Grinding dust must not reach the guides of a three-jaw gripper, whose jaws slide 4 mm outward from shut. Design the cover that closes the gap between housing and jaws. Heights are from the gripper's base.

- Housing head: 60 mm across, from 37.3 to 55.8; a groove round it, 58.4 mm at the root and 2 mm wide, is centred at 39.7.
- Three jaws, 120 degrees apart, each 20 mm long radially and 8 mm wide, centred at radius 21.5 when shut. A 2 mm groove from 60 to 62 leaves a 17 × 6.8 mm root.
- Jaw backs, when open, reach radius 35.5 above height 57.5, and lean in to 33.5 at 43.5. From there up to 49.5 each jaw has a foot 14 mm wide, which the cover must clear too.
- Fingers bolt on at 65; nothing may stand above 63.
- Resistance: about 5 N a jaw at most.
- -10 to 60 °C, oil mist.
- It must come off and go on by hand.
- 1,200 a year.

Sealing a 4 mm movement with under 5 N calls for thin rubber that unfolds instead of stretching. The cover is compression moulded in chloroprene, which stands the oil mist, with a 0.9 mm wall.

A fold up to 3.4 mm wide and 3.2 mm deep runs behind and beside each jaw. As the jaw opens, the part behind it spreads to 7.4 mm, and the fold holds about 9 mm of wall. Its underside rests 1.1 mm above the housing.

The skirt has a 33 mm radius between the jaws, with lobes to 36.5 mm outside them. The lobes run in at 45 degrees to a round bead. A split ring in the mould forms this undercut.

No clamp is used. The bead is moulded 1 mm smaller than the head and has a rib for its groove. The windows are 15.8 by 6.3 mm, so they grip the jaws' roots. A low collar rises to 61.9 round each jaw. The opening force is still to be tested.

The model, in build123d:

```python
"""Dust cover."""

import math
from build123d import *

EDGE = 0.4  # broken edge
NICKEL_ROOM = 0.02
HEIGHT = 65
JAW_ANGLES = (-90, 30, 150)
HEAD_D = 60
BEAD_GROOVE_D, BEAD_GROOVE_Z, BEAD_GROOVE_W = 58.4, 38.7, 2
JAW_R = 21.5  # shut; the cover's lobes leave room for the travel outward
JAW_L, JAW_W = 20, 8 - NICKEL_ROOM  # 8 h9 after plating, for the finger's channel
LIP_GROOVE_W = 2  # takes the cover's window
LIP_GROOVE_SIDE, LIP_GROOVE_END, LIP_GROOVE_CORNER = 0.6, 1.5, 1.5  # its depths: the ends push and pull the cover
COVER_TOP_Z, COVER_EDGE = 61, 1.6
COVER_WALL = 0.9
SKIRT_R, SKIRT_Z = 33, 40
LOBE_R, LOBE_W, LOBE_BLEND = 36.5, 21, 5
BEAD_R, BEAD_Z, BEAD_EDGE = 32.6, 37.2, 0.6
BEAD_TOP_Z = 41.2
BEAD_GRIP, WINDOW_GRIP_SIDE, WINDOW_GRIP_END = 0.5, 0.25, 0.6  # a side: moulded this much tighter than guide head and jaws, and drawn unstretched
COVER_PLAY = 0.1  # above and below the rib and the lips, in their grooves
COLLAR_FLARE = 1.4  # the top sweeps up to each jaw over this width
LIP_Z, LIP_T = COVER_TOP_Z - COVER_WALL, LIP_GROOVE_W - 2 * COVER_PLAY
FOLD = ((8, 0, 3.4), (8, 5.2, 3.4), (19, 18.2, 1.3), (25.5, 9.7, 3.4))
FOLD_KNEE, FOLD_TIP, FOLD_BLEND = 1.5, 0.6, 0.35
FOLD_DEPTH, FOLD_NARROWING = 3.2, 0.8  # moulded with the jaws shut, the fold has 9 mm of wall to spread to 7.4 at most as they open
ON_FLOOR = (Align.CENTER, Align.CENTER, Align.MIN)


def polar(radius, angle, z=0):
    return radius * math.cos(math.radians(angle)), radius * math.sin(math.radians(angle)), z


def half_section(points):
    """The sketch that a turned piece is revolved from; points are (diameter, height)."""
    with BuildSketch(Plane.XZ) as section:
        Polygon(*[(d / 2, z) for d, z in points], align=None)
    return section.sketch


def groove(rim, root, middle, width):
    """A square groove's corners in a half section, going up."""
    return [(rim, middle - width / 2), (root, middle - width / 2), (root, middle + width / 2), (rim, middle + width / 2)]


def window(tight_side=0, tight_end=0):
    """The root of the groove round a jaw, and the cover's opening that grips it."""
    with BuildSketch() as outline:
        RectangleRounded(JAW_L - 2 * (LIP_GROOVE_END + tight_end), JAW_W - 2 * (LIP_GROOVE_SIDE + tight_side), LIP_GROOVE_CORNER)
    return outline.sketch


def cover_plan():
    """The skirt in plan: a circle, with a lobe outside each jaw whose flanks are tangent to it."""
    corner_angle = math.degrees(math.asin(LOBE_W / 2 / LOBE_R))
    tangent_angle = corner_angle + math.degrees(math.acos(SKIRT_R / LOBE_R))
    with BuildSketch() as plan:
        with BuildLine():
            for angle in JAW_ANGLES:
                Line(polar(SKIRT_R, angle - tangent_angle), polar(LOBE_R, angle - corner_angle))
                CenterArc((0, 0), LOBE_R, angle - corner_angle, 2 * corner_angle)
                Line(polar(LOBE_R, angle + corner_angle), polar(SKIRT_R, angle + tangent_angle))
                CenterArc((0, 0), SKIRT_R, angle + tangent_angle, 120 - 2 * tangent_angle)
        make_face()
        fillet([corner for corner in plan.vertices() if math.hypot(corner.X, corner.Y) > SKIRT_R + 1], LOBE_BLEND)
    return plan.sketch


def fold_outline(z, narrowing, wall):
    """The fold round a jaw that lies along +x, at one height: its widths times narrowing, with wall added on each side."""
    path = [Vector(x, y) for x, y, _ in FOLD]
    half = [width * narrowing / 2 + wall for _, _, width in FOLD]
    legs = [(b - a).normalized() for a, b in zip(path, path[1:])]
    left = [Vector(-leg.Y, leg.X) for leg in legs]
    mitres = [(a + b) / (1 + a.dot(b)) for a, b in zip(left, left[1:])] + [left[-1]]
    outer, inner = ([p + m * h * side for p, m, h in zip(path[1:], mitres, half[1:])] for side in (1, -1))
    end = path[-1] + legs[-1] * half[-1]
    mirrored = lambda p: Vector(p.X, -p.Y)
    with BuildSketch(Plane.XY.offset(z)) as outline:
        with BuildLine():
            for edge in (outer, inner):
                Polyline(*map(mirrored, edge[::-1]), *edge)
            ThreePointArc(outer[-1], end, inner[-1])
            ThreePointArc(*map(mirrored, (outer[-1], end, inner[-1])))
        make_face()
        for corner, radius in ((outer[0], FOLD_KNEE + half[1]), (inner[0], FOLD_KNEE), (outer[1], FOLD_TIP + wall), (inner[1], FOLD_TIP)):
            fillet([v for v in outline.vertices() if math.hypot(v.X - corner.X, abs(v.Y) - corner.Y) < 0.01], radius)
    return outline.sketch


def fold(wall):
    """The trough of a fold or, with wall, the ridge that it makes inside the cover: a rounded floor, sloping sides, and on the trough a blend into the top."""
    floor, quarter = COVER_TOP_Z - FOLD_DEPTH - wall, ((0, 1), (0.3, 0.3), (1, 0))
    radius = FOLD_BLEND + wall / 2
    bottom = [fold_outline(floor + rise * radius, FOLD_NARROWING, wall - inset * radius) for rise, inset in quarter]
    rim = [fold_outline(COVER_TOP_Z - drop * FOLD_BLEND, 1, wall + flare * FOLD_BLEND) for drop, flare in quarter[::-1]]
    with BuildPart() as trough:
        loft(bottom)
        loft([bottom[-1], rim[0]], ruled=True)
        if not wall:
            loft(rim)
    return trough.part


def cover_outside():
    """The dust cover as one solid: what the mould's cavity forms."""
    reach = 2 * (LOBE_R - SKIRT_R)
    with BuildPart() as skin:
        with BuildSketch(Plane.XY.offset(SKIRT_Z)):
            add(cover_plan())
        extrude(amount=COVER_TOP_Z - SKIRT_Z)
        fillet(skin.edges().group_by(Axis.Z)[-1], COVER_EDGE)
        # The lobes run in at 45 degrees to the round bead
        revolve(half_section([(0, SKIRT_Z), (2 * BEAD_R, SKIRT_Z), (2 * (BEAD_R + reach), SKIRT_Z + reach), (2 * (BEAD_R + reach), HEIGHT), (0, HEIGHT)]), Axis.Z, mode=Mode.INTERSECT)
        with Locations((0, 0, BEAD_Z)):
            Cylinder(BEAD_R, SKIRT_Z - BEAD_Z, align=ON_FLOOR)
        fillet(skin.edges().group_by(Axis.Z)[0], BEAD_EDGE)
        # The folds, blended into the top, and a collar round each jaw
        with PolarLocations(0, 3, JAW_ANGLES[0]):
            add(fold(0), mode=Mode.SUBTRACT)
        for angle in JAW_ANGLES:
            for rise, flare in ((0, COLLAR_FLARE), (0.3, COLLAR_FLARE / 2), (1, COVER_PLAY)):
                with BuildSketch(Plane(polar(JAW_R, angle, COVER_TOP_Z + rise * (LIP_Z + LIP_T - COVER_TOP_Z)), x_dir=polar(1, angle))):
                    RectangleRounded(JAW_L + 2 * flare, JAW_W + 2 * flare, flare + COVER_PLAY)
            loft()
    return skin.part


def cover_inside():
    """The room in the dust cover, with its three windows: what the mould's core forms."""
    seat, rib = HEAD_D - 2 * BEAD_GRIP, BEAD_GROOVE_D - 2 * BEAD_GRIP
    cone_d = 2 * (BEAD_R + BEAD_TOP_Z - SKIRT_Z - COVER_WALL * math.sqrt(2))
    reach = 2 * (LOBE_R - SKIRT_R)
    with BuildPart() as room:
        with BuildSketch(Plane.XY.offset(BEAD_TOP_Z)):
            add(cover_plan())
            offset(amount=-COVER_WALL)
        extrude(amount=COVER_TOP_Z - COVER_WALL - BEAD_TOP_Z)
        fillet(room.edges().group_by(Axis.Z)[-1], COVER_EDGE - COVER_WALL)
        revolve(half_section([(0, BEAD_TOP_Z), (cone_d, BEAD_TOP_Z), (cone_d + 2 * reach, BEAD_TOP_Z + reach), (cone_d + 2 * reach, HEIGHT), (0, HEIGHT)]), Axis.Z, mode=Mode.INTERSECT)
        # The bead's bore, with the rib that sits in the guide body's groove
        revolve(half_section([(0, BEAD_Z), (seat + 2 * EDGE, BEAD_Z), (seat, BEAD_Z + EDGE), *groove(seat, rib, BEAD_GROOVE_Z + BEAD_GROOVE_W / 2, BEAD_GROOVE_W - 2 * COVER_PLAY),
                              (seat, BEAD_TOP_Z), (0, BEAD_TOP_Z)]), Axis.Z)
        with PolarLocations(0, 3, JAW_ANGLES[0]):
            add(fold(COVER_WALL), mode=Mode.SUBTRACT)
        # The three windows
        with BuildSketch(Plane.XY.offset(LIP_Z)):
            with PolarLocations(JAW_R, 3, JAW_ANGLES[0]):
                add(window(WINDOW_GRIP_SIDE, WINDOW_GRIP_END))
        extrude(amount=LIP_T)
    return room.part


with BuildPart() as cover:
    add(cover_outside())
    add(cover_inside(), mode=Mode.SUBTRACT)

result = cover.part
```
